Once a drummer has set how firmly the hi-hat cymbal is held, something must lock that setting by hand, without tools, against constant vibration.

The setting nut runs on a steel stem with an M14 x 1 male thread. Its top is flat, 19 mm across, and is the datum. The clutch's body lies 11.5 mm above it. At least 5 mm of that height has to stay free, so that the setting nut can rise for thicker cymbals. An M5 bolt runs parallel to the stem, its near side 21.5 mm from the stem's axis, and fingers must pass between. The part is visible and gets sweaty. We will need 10,000 of them each year.

A second nut jammed on the first locks the setting with one plain part. Its height comes from the room: 6 mm gives six turns of the 1 mm thread and leaves 5.5 mm free above.

At 22 mm across it covers the 19 mm seat below and leaves 10.5 mm to the neighbouring bolt for fingertips. Forty vee grooves, 0.45 mm deep, give grip.

It is a zinc die casting, because the knurl is then cast in, and only drilling and tapping the hole remain before the chrome. The grooves run along the pull of the die, and the outside leans in by 1 degree so that the nut releases.

The part in CadQuery (millimetres):

```python
"""Cymbal lock nut."""

from math import radians, sqrt, tan
import cadquery as cq

DRAFT, EDGE = 1, 0.5
SLOPE = tan(radians(DRAFT))
LOCK_D, LOCK_H, LOCK_RIBS, LOCK_KNURL = 22, 6, 40, 0.45  # a jam nut with six turns of the fine thread
STEM_THREAD = 14


def turned(*profile):
    """A solid of revolution about z from points (radius, z)."""
    return cq.Workplane("XZ").polyline(profile).close().revolve(360, (0, 0, 0), (0, 1, 0))


def flutes(d, count, depth, z, height, taper=0):
    """The vee grooves of a straight knurl."""
    half = depth + 0.1
    grow = -height * tan(radians(taper))  # each side of the vee moves out by this much at the top
    tip = depth + grow * sqrt(2)
    back = 0.1 + grow
    groove = (
        cq.Workplane("XY", origin=(0, 0, z))
        .polyline([(-depth, 0), (0.1, -half), (0.1, half)])
        .close()
        .workplane(offset=height)
        .polyline([(-tip, 0), (back, -tip - back), (back, tip + back)])
        .close()
        .loft(ruled=True)
        .val()
    )
    return (
        cq.Workplane("XY")
        .polarArray(d / 2, 180 / count, 360, count)
        .eachpoint(lambda loc: groove.moved(loc))
    )


drilled = True

r = LOCK_D / 2
nut = turned((0, 0), (r, 0), (r - LOCK_H * SLOPE, LOCK_H - EDGE), (r - 0.7, LOCK_H), (0, LOCK_H))
nut = nut.cut(flutes(LOCK_D, LOCK_RIBS, LOCK_KNURL, 0, LOCK_H, -DRAFT))
if drilled:
    nut = nut.faces("<Z").workplane(origin=(0, 0, 0)).hole(STEM_THREAD)

result = nut
```
